Grit must stay out of the greased-for-life bearings of a grinding spindle that turns at about 4,070 rpm. At each end a ring turns with the spindle, clamped between the bearing's inner ring and a lock nut, inside a fixed bore of 58.6 mm, which starts 0.5 mm from the bearing's face at the wheel end and 3 mm from it at the tail. Measured outwards from the bearing's face, the spindle is 40.01 mm in diameter for 4 mm and 37.8 mm from there to the thread, the nut is 11 mm wide and its thread runs from 7 to 18 mm; the inner ring's face is 49 mm across, and beyond it lie the cage and the fixed outer ring. Two ends and 200 spindles make 400 rings a year.

At this speed a 58 mm rim moves at 12 m/s. A rubbing lip would heat the spindle and wear in the grit, so the ring seals by a gap: 58 mm in the 58.6 mm bore leaves 0.3 mm all round. A groove 2 mm wide and 1.5 mm deep in the rim holds grease, which blocks the gap. At the tail the bore covers only the outer 3 mm of the ring: there the last 1.5 mm of rim keeps the gap, and 0.5 mm of the groove lies open towards the bearing.

The first millimetre is only 49 mm across. It presses on the inner ring alone and keeps the wide rim off the cage and the fixed outer ring.

The length of 6 mm puts the nut over its thread, from 6 to 17 mm. The 40.03 mm bore slides on with 0.02 mm of play, so the ring runs true without being pressed. C45, turned from bar, stands the nut's clamping.

The model, in FreeCAD:

```python
"""Slinger. Runs with a gap of 0.3 and a groove of grease."""

import FreeCAD as App
import Part
from FreeCAD import Vector

B7008 = (40, 68, 15)
SLINGER = (58, 6)


def steps(start, *lengths):
    """A stepped shaft or bore along z from start: (diameter, up to z), ..."""
    cylinders = []
    for d, end in lengths:
        cylinders.append(Part.makeCylinder(d / 2, end - start, Vector(0, 0, start)))
        start = end
    if len(cylinders) == 1:
        return cylinders[0]
    return cylinders[0].multiFuse(cylinders[1:]).removeSplitter()


d, length = SLINGER
slinger = steps(0, (d - 9, 1), (d, 2.5), (d - 3, 4.5), (d, length))
slinger = slinger.cut(steps(0, (B7008[0] + 0.03, length)))

result = slinger
Part.show(result)
```
